- Holds a pinion shaft's two bearings, and lets the fitter move the pinion 0.04 mm toward or away from its gear, then lock it.
- Datum: shaft axis; z = 0 on the platform's mounting face, plus toward the gear, which lies toward -y.
- Bearings, 12 x 28 x 8: rear at z -17 to -9, whose outer ring must slide; front at z -4.5 to 3.5, held firm.
- Two nested wave washers, 27.6 outside, push the rear ring with 180 N; they fill z -9 to -7.3.
- Housing: bore 31, z -12 to 3.6, its centre 0.4 mm toward +x. Four M2.5 threads in its face at z -12, radius 18.5 about that centre, from 48°.
- A motor flange with a 30 mm bore must be centred on this part, from z -14.5 toward the motor. It seats on the housing's face, with a 31 mm recess from there to z -14.8 and, to z -17.5, four pockets round the M2.5 threads, 14 mm wide and reaching 21.55 mm from the centre of the housing's bore.
- Pinion load: 513 N at z 8.
- 1,200 a year.

The housing's bore is 0.4 mm off the shaft axis, so an eccentric body gives the adjustment: 6° of turn moves the pinion 0.4 x sin 6° = 0.04 mm. The piece is 11SMnPb30, which cuts cleanly, turned first about the bearings' axis and then about the eccentric one. The ears are milled, and it is blackened.

The body is 30.97 mm. Four ears, 2.5 mm thick, lie on the housing's face, with slots 3 mm wide that allow the 6° each way. The load turns the carrier with at most 513 N x 0.4 mm = 0.2 N m, so M2.5 screws hold it easily.

The front seat is 27.99 mm for a press fit, the rear 28.01 mm so that the springs can push the ring. Between them a rib of 2.8 mm backs both the washers and the front bearing. The spigot toward the motor is 29.98 mm and true to the bearings. Its wall is 1 mm, which is why I want steel here.

The part in CadQuery (millimetres):

```python
"""Bearing carrier."""

import math
import cadquery as cq

EDGE = 0.3
MESH_Z = 8
PINION_FACE = 9
PINION_Z0 = MESH_Z - PINION_FACE / 2
BOSS_Z = -12
MOTOR_PILOT_D = 30
BEARING_D = 28
BEARING_W = 8
FRONT_SEAT_D, REAR_SEAT_D = BEARING_D - 0.01, BEARING_D + 0.01  # M6, and H6 for the ring that the springs push
REAR_BEARING_Z, FRONT_BEARING_Z = -17, PINION_Z0 - BEARING_W
SPACER_Z = REAR_BEARING_Z + BEARING_W
WAVE_T = 0.4
WAVE_H = 1.3
WAVE_WASHERS = 2
RIB_BORE = 23
RIB_Z = SPACER_Z + WAVE_H + (WAVE_WASHERS - 1) * WAVE_T
CARRIER_D, CARRIER_PLAY, ECCENTRIC = 31, 0.03, 0.4
CARRIER_Z0, CARRIER_Z1 = REAR_BEARING_Z - 0.5, PINION_Z0
SPIGOT_PLAY, CARRIER_NECK_D = 0.02, 30.4  # the spigot runs true with the bearings, and centres the motor flange
LOCK_R, LOCK_ANGLE, LOCK_SWING, LOCK_SLOT_W = 18.5, 48, 6, 3  # about the eccentric's centre
LOCK_SLOT_L = 2 * LOCK_R * math.sin(math.radians(LOCK_SWING))
EAR_T, EAR_R, EAR_ROOT_R = 2.5, 2.7, 1.6
EAR_Z = BOSS_Z - EAR_T


def carrier_head(z, height):
    """The neck with the carrier's four ears, from z up."""
    length, width = LOCK_R + EAR_R, LOCK_SLOT_L + 2 * EAR_R
    ear = (
        cq.Workplane("XY", origin=(ECCENTRIC, 0, z))
        .center(length / 2, 0)
        .rect(length, width)
        .extrude(height)
        .edges("|Z")
        .fillet(EAR_R - 0.01)
    )
    head = (
        cq.Workplane("XY", origin=(0, 0, z))
        .circle(CARRIER_NECK_D / 2)
        .extrude(height)
        .rotate((0, 0, 0), (0, 0, 1), LOCK_ANGLE)  # keeps the seam under an ear
    )
    for i in range(4):
        head = head.union(ear.rotate((ECCENTRIC, 0, 0), (ECCENTRIC, 0, 1), LOCK_ANGLE + 90 * i))
    return (
        head.edges("|Z")
        .filter(lambda e: math.hypot(e.Center().x, e.Center().y) < CARRIER_NECK_D / 2 + 0.01)
        .fillet(EAR_ROOT_R)
    )


# Eccentric body, sunk below the boss's face between the ears
carrier = (
    cq.Workplane("XY", origin=(ECCENTRIC, 0, BOSS_Z))
    .circle((CARRIER_D - CARRIER_PLAY) / 2)
    .extrude(CARRIER_Z1 - BOSS_Z)
    .faces(">Z")
    .edges()
    .chamfer(EDGE)
)
sink = (
    cq.Workplane("XY", origin=(0, 0, BOSS_Z))
    .circle(CARRIER_D)
    .extrude(EDGE)
    .cut(carrier_head(BOSS_Z, EDGE))
)
carrier = carrier.cut(sink)

# Slotted ears, and the spigot
slots = (
    cq.Workplane("XY", origin=(ECCENTRIC, 0, EAR_Z))
    .polarArray(LOCK_R, LOCK_ANGLE, 360, 4)
    .slot2D(LOCK_SLOT_L + LOCK_SLOT_W, LOCK_SLOT_W, 90)
    .extrude(EAR_T)
)
carrier = carrier.union(carrier_head(EAR_Z, EAR_T).cut(slots))
spigot = (MOTOR_PILOT_D - SPIGOT_PLAY) / 2
carrier = carrier.union(
    cq.Workplane("XY", origin=(0, 0, CARRIER_Z0))
    .circle(spigot)
    .extrude(EAR_Z - CARRIER_Z0)
    .faces("<Z")
    .edges()
    .chamfer(EDGE)
)

# Two bearing seats, with the rib between them
rear, front = REAR_SEAT_D / 2, FRONT_SEAT_D / 2
seats = (
    cq.Workplane("XZ")
    .polyline([
        (0, CARRIER_Z0), (rear + EDGE, CARRIER_Z0), (rear, CARRIER_Z0 + EDGE), (rear, RIB_Z), (RIB_BORE / 2, RIB_Z),
        (RIB_BORE / 2, FRONT_BEARING_Z), (front, FRONT_BEARING_Z), (front, CARRIER_Z1 - EDGE), (front + EDGE, CARRIER_Z1), (0, CARRIER_Z1),
    ])
    .close()
    .revolve(360, (0, 0), (0, 1))
)

result = carrier.cut(seats)
```
